A large gear, 42 mm across, turns in a toy robot's chest, and children look straight at it, so it mustn't wobble visibly. Its shaft lies level and is driven from behind by a small crown gear. All distances run rearward from the shaft's front end:

- The chest gear's hub reaches back to 7.3 mm. Its 1.98 mm bore is blind and ends just ahead of the shaft. At the rear it opens to 2.48 mm in a lead-in 0.25 mm deep.
- The case wall's bearing, a 2.6 mm bore, runs from 7.5 to 17.95 mm.
- The crown's hub, also bored 1.98 mm, lies from 18 to 22 mm. Its bore opens to 2.48 mm at both ends, in lead-ins 0.3 mm deep. Its front face takes the thrust on the bearing's end.

The crown is fitted first, the shaft is pushed through the bearing from behind, and the chest gear is pressed on last. Speed 35 rpm, torque 5 mN m, greased. 100,000 a year.

Torque is no concern here: 5 mN m is 3 MPa in 2 mm steel. The wobble decides the form. A bearing 10.45 mm long with 0.1 mm of play lets the shaft tilt by about 0.01, which moves the big gear's rim by 0.2 mm. So the running part fills the whole bearing, 2.5 mm thick from 7.3 to 18 mm.

Both ends are 2 mm for the gears. The steps at 7.3 and 18 mm are short cones that seat in the lead-ins and stop the hubs, which leaves 0.2 mm between the chest gear and the case and 0.05 mm at the crown's thrust face. The shaft can't drift, and it can't be pressed tight either.

Steel wire, squeezed down at both ends on a heading machine, gives this shape without waste. It is knurled under the hubs and smooth between them, and its front chamfer leads into the blind bore.

CAD program (build123d, mm):

```python
"""Chest shaft. It lies along z, which points rearward; its front end is at z = -3.5.
The knurls under the hubs stand 0.06 mm proud, but are drawn plain."""

from math import atan2, tan
from build123d import *

WALL = 1.5
PLAY = 0.2
SHAFT_D, BODY_D, DRIVE_D, AXLE_D = 2, 2.5, 3, 3.5  # the steps of the shafts
HUB_WALL = 1.2
CHAMFER = 0.3
STEP = 0.25
HUB_R = SHAFT_D / 2 + HUB_WALL
WEB_X = 42
ROLLER_X = 28.2
ROLLER_W = 4.5
RIVET_HEAD_D = 6
LUG_IN = 25.3
LUG_OUT = ROLLER_X - PLAY
AXLE_Z = 9
WHEEL_HUB_X = 9.9
AXLE_END = 19.3
BOX_TOP = 45.2
GEAR_L = 4
CROWN_HUB, CROWN_END = 2.5, 2.5 + GEAR_L
PINION_AT = 6.3  # from the crown's axis to the middle of its pinion
MITRE_TOE = 3.2
MITRE_END = 7.4
PIN_FOOT = 21.9
SHAFT_FOOT = 22.3
LOW_TIER = 24.2
FLAT_Z = 46.2
HIGH_TIER = LOW_TIER + GEAR_L
BOX_ROOF = BOX_TOP - WALL
FLAT_PITCH = 21
FLAT_L = 4.3
SPINDLE_Y, SPINDLE_FOOT = FLAT_PITCH, 41.5
WHEEL_GEAR_X = 46.5
WHEEL_GEAR_W = 2.8
WHEEL_GEAR_HUB = (WEB_X + WALL + 0.5, WHEEL_GEAR_X + WHEEL_GEAR_W + 2)
FORK_X, FORK_COLLAR_D = 33.5, 4.2  # a fork behind this collar backs the shaft while the wheel gear is pressed on
CHEST_Z = 92.4
CHEST_FACE = -6
EYE_FACE = -10
CASE_FRONT = 4
CASE_NARROW = 10.3
EYE_Z = 139.5
PLATE_Y = -3.9
EYE_SPUR_Y = 2
EYE_SHAFT_Y, JACK_SHAFT_Y, EYE_PIN_Y = EYE_FACE + 1.6, PLATE_Y + 1.1, -0.5  # their front ends; the pin's head
CRANK_Z = 106
LEVER_X = 14.1
SPINDLE_PINIONS = (CHEST_Z - PINION_AT, CRANK_Z + PINION_AT, EYE_Z - PINION_AT)
FLAT_GEAR_SEAT, CROWN_SEAT = ((BODY_D, FLAT_Z), (SHAFT_D, FLAT_Z + FLAT_L)), ((BODY_D, SPINDLE_Y - CROWN_END), (SHAFT_D, SPINDLE_Y - CROWN_HUB))
EYE_SEAT = (EYE_SHAFT_Y, (SHAFT_D, PLATE_Y - PLAY))
SHAFTS = {
    "axle": (-AXLE_END, (BODY_D, -WHEEL_HUB_X), (AXLE_D, MITRE_TOE), (DRIVE_D, WHEEL_HUB_X), (BODY_D, AXLE_END)),
    "turret": (AXLE_Z + MITRE_TOE, (DRIVE_D, AXLE_Z + MITRE_END), (AXLE_D, LOW_TIER), (DRIVE_D, HIGH_TIER), (BODY_D, HIGH_TIER + GEAR_L + 5)),
    "gear pin": (PIN_FOOT, (SHAFT_D, BOX_ROOF - PLAY)),
    "branch": (SHAFT_FOOT, (SHAFT_D, HIGH_TIER + GEAR_L), *FLAT_GEAR_SEAT),
    "flat": (SHAFT_FOOT, (SHAFT_D, BOX_ROOF - PLAY), *FLAT_GEAR_SEAT),
    "wheel": (FLAT_PITCH + CROWN_HUB, (SHAFT_D, FLAT_PITCH + CROWN_END), (BODY_D, FORK_X), (FORK_COLLAR_D, FORK_X + 1.2), (BODY_D, WHEEL_GEAR_HUB[0]), (SHAFT_D, WHEEL_GEAR_HUB[1])),
    "spindle": (SPINDLE_FOOT, (SHAFT_D, FLAT_Z + FLAT_L), (BODY_D, SPINDLE_PINIONS[0] + GEAR_L / 2), (DRIVE_D, SPINDLE_PINIONS[1] - GEAR_L / 2), (BODY_D, SPINDLE_PINIONS[2] - GEAR_L / 2), (SHAFT_D, SPINDLE_PINIONS[2] + GEAR_L / 2)),
    "chest": (CHEST_FACE + 2.5, (SHAFT_D, CASE_FRONT - PLAY), *CROWN_SEAT),
    "crank": (CROWN_HUB, (SHAFT_D, CROWN_END), (BODY_D, CASE_NARROW + PLAY), (SHAFT_D, LEVER_X - 0.5)),
    "jack": (JACK_SHAFT_Y, (SHAFT_D, EYE_SPUR_Y + GEAR_L), *CROWN_SEAT),
    "eye": (*EYE_SEAT, (BODY_D, EYE_SPUR_Y), (SHAFT_D, EYE_SPUR_Y + GEAR_L)),
    "eye pin": (*EYE_SEAT, (BODY_D, EYE_PIN_Y), (2 * HUB_R, EYE_PIN_Y + 0.9)),
    "roller pin": (LUG_IN, (BODY_D, LUG_OUT), (AXLE_D, ROLLER_X + ROLLER_W - 0.5), (RIVET_HEAD_D, ROLLER_X + ROLLER_W + 0.5)),
}


def across(axis, level=0):
    """The sketch plane square to an axis: (x, y) on z, (x, z) on y, (y, z) on x."""
    return {"x": Plane.YZ.offset(level), "y": Plane.XZ.offset(-level), "z": Plane.XY.offset(level)}[axis]


def outline(corners, inset=0):
    """A face from corners (u, v) or (u, v, radius), with its edges moved in by inset."""
    spots = [Vector(*c[:2]) for c in corners]
    hand = 1 if sum(a.cross(b).Z for a, b in zip(spots, spots[1:] + spots[:1])) > 0 else -1
    bends = []
    for k, (c, p) in enumerate(zip(corners, spots)):
        a, b = (p - spots[k - 1]).normalized(), (spots[(k + 1) % len(spots)] - p).normalized()
        turn = atan2(a.cross(b).Z, a.dot(b))
        p = p + Vector(-a.Y - b.Y, a.X + b.X) * (hand * inset / (1 + a.dot(b)))
        r = c[2] - inset * (1 if turn * hand > 0 else -1) if len(c) > 2 and c[2] else 0
        run = r * tan(abs(turn) / 2) if r > 0.05 else 0
        bends.append((p - a * run, a, p + b * run))
    edges = []
    for (start, way, end), following in zip(bends, bends[1:] + bends[:1]):
        if (end - start).length > 1e-6:
            edges.append(Edge.make_tangent_arc(start, way, end))
        if (following[0] - end).length > 1e-6:
            edges.append(Edge.make_line(end, following[0]))
    return Face(Wire(edges))


def turned(corners, at=(0, 0), axis="z", inset=0):
    """A section of corners (radius, level) revolved about an axis."""
    way = Vector(*(float(axis == a) for a in "xyz"))
    foot = Plane(across(axis).from_local_coords(at), x_dir=(0, 0, -1) if axis != "z" else (0, 1, 0), z_dir=way)
    return foot * Solid.revolve(Plane.XZ * outline(corners, inset), 360, Axis.Z)


def shaft_section(start, *steps):
    """The corners (radius, level) of a stepped shaft: chamfered ends, and a short cone at the foot of each step."""
    corners = [(0, start), (steps[0][0] / 2 - CHAMFER, start), (steps[0][0] / 2, start + CHAMFER)]
    for (d, level), (next_d, _) in zip(steps, steps[1:]):
        small, large, way = min(d, next_d) / 2, max(d, next_d) / 2, 1 if next_d > d else -1
        shoulder = [(small, level - way * CHAMFER), *[(small + STEP, level)] * (large > small + STEP), (large, level)]
        corners += shoulder[::way]
    d, end = steps[-1]
    return corners + [(d / 2, end - CHAMFER), (d / 2 - CHAMFER, end), (0, end)]


name = "chest"

with BuildPart() as rod:
    add(turned(shaft_section(*SHAFTS[name])))

result = rod.part
```
